On our racing quadcopter a flat metal strut ties two arms together. This piece holds one end of the strut up against the arm's underside, and must let go by hand when an arm is changed.

Datum: centre of the arm's slot, at the underside; x along the strut, z up. The arm is 8 mm thick. Its slot is 12.7 mm along x, 6.2 mm wide, with 1.6 mm corners, and open from both faces. The strut's tongue is 2 mm thick and reaches from z = −3 to −11.5. The strut widens inboard of x = −6.5. From x = 1.35 the tongue's underside slopes up to z = −9.5 at x = 6.35, where a barb reaches down to z = −12.3.

In a crash the strut pushes with up to 150 N before it bows. A propeller turns 18 mm above the arm. The motor's bell turns only 4.4 mm above it, and passes over one inboard corner of the slot. 800 a year.

A piece that grips two metal parts and still comes off by hand should be elastic, so it is moulded in polyurethane.

The body is 13 x 6.5 mm, 0.15 mm into each face of the arm's slot. A head 9.5 mm wide and 2.5 mm high stops it on top, 1.9 mm below the motor's bell. The clip is pulled down through the slot by a wire in the 1.5 mm eye near its lower end, and chamfers lead it in.

The window for the tongue is 1.7 x 8.2 mm, 0.3 mm smaller than the tongue each way. Its top is level with the tongue's, so the stretched lower edge draws the strut up against the arm. The 13 mm length fills the space between the strut's widening and the barb, which snaps out behind it.

Window and eye both run along x, so a plain two-part mould with cores makes them. The hold at 150 N is to be tested.

CAD program (CadQuery, mm):

```python
"""Brace clip. Pulled through the arm's slot by its eye; the brace's tongue snaps through its window, and is drawn up against the arm."""

import cadquery as cq

ARM_T = 8
BRACE_T = 2
TONGUE_TOP = -3
TONGUE_BOTTOM = -11.5
CLIP_L = 13
CLIP_W = 6.5
CLIP_DROP = 15
CLIP_HEAD_W, CLIP_HEAD_H, CLIP_CHAMFER, CLIP_BLEND, CLIP_EYE = 9.5, 2.5, 1, 0.7, 1.5
SQUEEZE = 0.15                      # by which polyurethane is drawn into each face that it grips

window = TONGUE_TOP - TONGUE_BOTTOM - 2 * SQUEEZE
clip = (
    cq.Workplane("XY", origin=(0, 0, -CLIP_DROP))
    .box(CLIP_L, CLIP_W, CLIP_DROP + ARM_T, centered=(True, True, False))
    .edges("|Z").chamfer(CLIP_CHAMFER)
    .faces("<Z").edges("|X").chamfer(CLIP_BLEND)
)
head = (
    cq.Workplane("XY", origin=(0, 0, ARM_T))
    .box(CLIP_L, CLIP_HEAD_W, CLIP_HEAD_H, centered=(True, True, False))
    .edges("|Z").fillet(CLIP_CHAMFER)
    .faces(">Z").edges().fillet(CLIP_BLEND)
)
openings = (
    cq.Workplane("YZ")
    .moveTo(0, TONGUE_TOP - window / 2)
    .rect(BRACE_T - 2 * SQUEEZE, window)
    .moveTo(0, (TONGUE_BOTTOM - CLIP_DROP) / 2)
    .circle(CLIP_EYE / 2)
    .extrude(CLIP_L / 2, both=True)
)

result = clip.union(head).cut(openings)
```
